A quadcopter of up to 0.8 kg lands on four feet, one under each motor. Datum: the motor's axis and the arm's underside.

- Four M3 screws on a 16 mm circle come from below, through foot and arm, into the motor. Their heads are 5.7 mm across and 1.65 mm high.
- The screws clamp the motor through the foot, so it must not creep away under them. The motor's peak torque is 0.22 N m.
- The frame's belly screws hang 4.15 mm below the arm and must stay off flat ground.
- A screw in the motor's shaft is serviced from below through a 7 mm hole in the arm.
- Lands on rough concrete; wear is expected.
- 1,200 a year, replaced as wearing parts.

The belly screws set the height: 5 mm keeps them 0.85 mm off the ground.

The foot lies in the motor's clamp. Each screw must hold against 0.22 N m / (4 x 8 mm) = 7 N of shear, which at a friction of 0.2 needs 34 N of clamping. A rubbery foot would lose that sooner, so I use PA12. It still creeps a little, so the screws get moderate torque and thread lock.

Heads sit in counterbores 6.1 mm wide and 2 mm deep. That hides them by 0.35 mm and leaves 3 mm of nylon under each.

The plan is a disc with four round lobes, just enough to surround the heads with 1.25 mm of wall. A 7 mm centre hole keeps the shaft screw within reach.

Powder printing packs many of these into one build and needs no tool. The sole's edge has a 0.4 mm chamfer.

The model, in FreeCAD:

```python
"""Skid. Under the motor, on its four screws. The sole lies on z = 0, the arm's underside on z = 5."""

import math
import FreeCAD as App
import Part
from FreeCAD import Vector

SKID_H = 5
MOTOR_PATTERN = 16  # standard 16 x 16 motor foot: four M3, 16 across the shaft
MOTOR_RELIEF = 7

BODY_R = 7.6
LOBE_R = 4.3
FILLET_R = 2


def turned(x, y, angle):
    c, s = math.cos(math.radians(angle)), math.sin(math.radians(angle))
    return x * c - y * s, x * s + y * c


def arc(points, angle):
    return Part.Arc(*[Vector(*turned(x, y, angle), 0) for x, y in points]).toShape()


MOTOR_HOLES = [turned(MOTOR_PATTERN / 2, 0, 45 + 90 * k) for k in range(4)]

# One lobe, pointing along +x: the fillet touches the body and the lobe from outside
d = MOTOR_PATTERN / 2
fx = (d**2 + (BODY_R + FILLET_R)**2 - (LOBE_R + FILLET_R)**2) / (2 * d)
fy = math.sqrt((BODY_R + FILLET_R)**2 - fx**2)
hole = Vector(d, 0, 0)
centre = Vector(fx, fy, 0)
on_body = centre * (BODY_R / (BODY_R + FILLET_R))
on_lobe = hole + (centre - hole) * (LOBE_R / (LOBE_R + FILLET_R))
middle = centre + ((on_body + on_lobe) * 0.5 - centre).normalize() * FILLET_R

bx, by = on_body.x, on_body.y
lx, ly = on_lobe.x, on_lobe.y
mx, my = middle.x, middle.y

edges = []
for k in range(4):
    angle = 45 + 90 * k
    edges += [
        arc([(bx, -by), (mx, -my), (lx, -ly)], angle),
        arc([(lx, -ly), (d + LOBE_R, 0), (lx, ly)], angle),
        arc([(lx, ly), (mx, my), (bx, by)], angle),
        arc([(bx, by), turned(BODY_R, 0, 45), turned(bx, -by, 90)], angle),
    ]
plan = Part.Face(Part.Wire(edges))

skid = plan.extrude(Vector(0, 0, SKID_H))
skid = skid.makeChamfer(0.4, [e for e in skid.Edges if e.CenterOfMass.z < 0.01])

holes = [Part.makeCylinder(MOTOR_RELIEF / 2, SKID_H + 2, Vector(0, 0, -1))]
for u, w in MOTOR_HOLES:
    holes.append(Part.makeCylinder(1.7, SKID_H + 2, Vector(u, w, -1)))
    holes.append(Part.makeCylinder(3.05, 2 + 1, Vector(u, w, -1)))
for h in holes:
    skid = skid.cut(h)

result = skid
Part.show(result)
```
